- One of two supports for the push handle of a rolling welding table.
- The handle is a Ø25 bar, level, with its axis 60 mm out from the table's steel apron. The supports' facing sides are 260 mm apart, and the bar is 289.6 mm long.
- The apron is 3 mm thick, with two Ø6.6 holes for each support: one above the other, 20 mm apart, centred on the bar's height and 17 mm outward from the support's facing side. Screws can be reached from behind.
- Load: 300 N in any direction, at worst all on one support.
- Gloved hands, knocks, grinding dust.
- The same piece must fit left and right.
- 1,200 a year.

Left and right must be the same piece, so it is symmetrical about the bar's height: a plain block, 80 × 38 × 34 mm. At this number a block milled from 6061 needs no casting pattern, and black anodising stands up to gloves.

The bar enters a blind socket, Ø25.2 and 15 mm deep. Two blocks trap it with 0.4 mm of end play, so the bar needs no screws of its own. At least 6.4 mm of metal stays round the socket, or 5.4 mm at its mouth, beside the chamfer, and 19 mm behind it.

Two M6 threads, 15 mm deep, take screws from behind the apron, so nothing shows or catches outside. Pushing down with 300 N at 60 mm gives 18 N m. The upper screw, 29 mm above the block's lower edge, then pulls with about 600 N, which is little for an M6. The upper and lower outer edges are rounded to 5 mm for hands and hips. That alone would leave the edges round the two side faces square, also the upright outer ones that hands and hips meet. So they have a 1 mm chamfer, except against the apron.

The model, in CadQuery:

```python
"""Handle block. Stands on x = 0; the bar enters its face at z = 0."""

import cadquery as cq

HANDLE_OUT = 60
HANDLE_D = 25
HANDLE_SOCKET = 15
BLOCK_L, BLOCK_W, BLOCK_H, BLOCK_PITCH = 80, 34, 38, 20
PITCH = {2: 0.4, 2.5: 0.45, 3: 0.5, 4: 0.7, 5: 0.8, 6: 1, 8: 1.25, 10: 1.5, 12: 1.75}


def tapped(body, plane, points, m, depth):
    """A blind thread, with the tap drill three pitches deeper."""
    return (
        body.copyWorkplane(cq.Workplane(plane))
        .pushPoints(points)
        .hole(m, depth)
        .pushPoints(points)
        .hole(core_d(m), depth + 3 * PITCH[m])
    )


def core_d(m):
    return round(m - PITCH[m] + 0.001, 2 if m <= 3 else 1)


part = (
    cq.Workplane("XY", origin=(0, 0, -BLOCK_W))
    .box(BLOCK_L, BLOCK_H, BLOCK_W, centered=(False, True, False))
    .edges("|Z and >X")
    .fillet(5)
    .faces("|Z")
    .edges("not <X")
    .chamfer(1)  # round both side faces, except against the apron
)
part = (
    part.copyWorkplane(cq.Workplane("XY"))
    .pushPoints([(HANDLE_OUT, 0)])
    .hole(HANDLE_D + 0.2, HANDLE_SOCKET)
)
part = tapped(part, "ZY", [(-BLOCK_W / 2, side * BLOCK_PITCH / 2) for side in (-1, 1)], 6, 15)

result = part
```
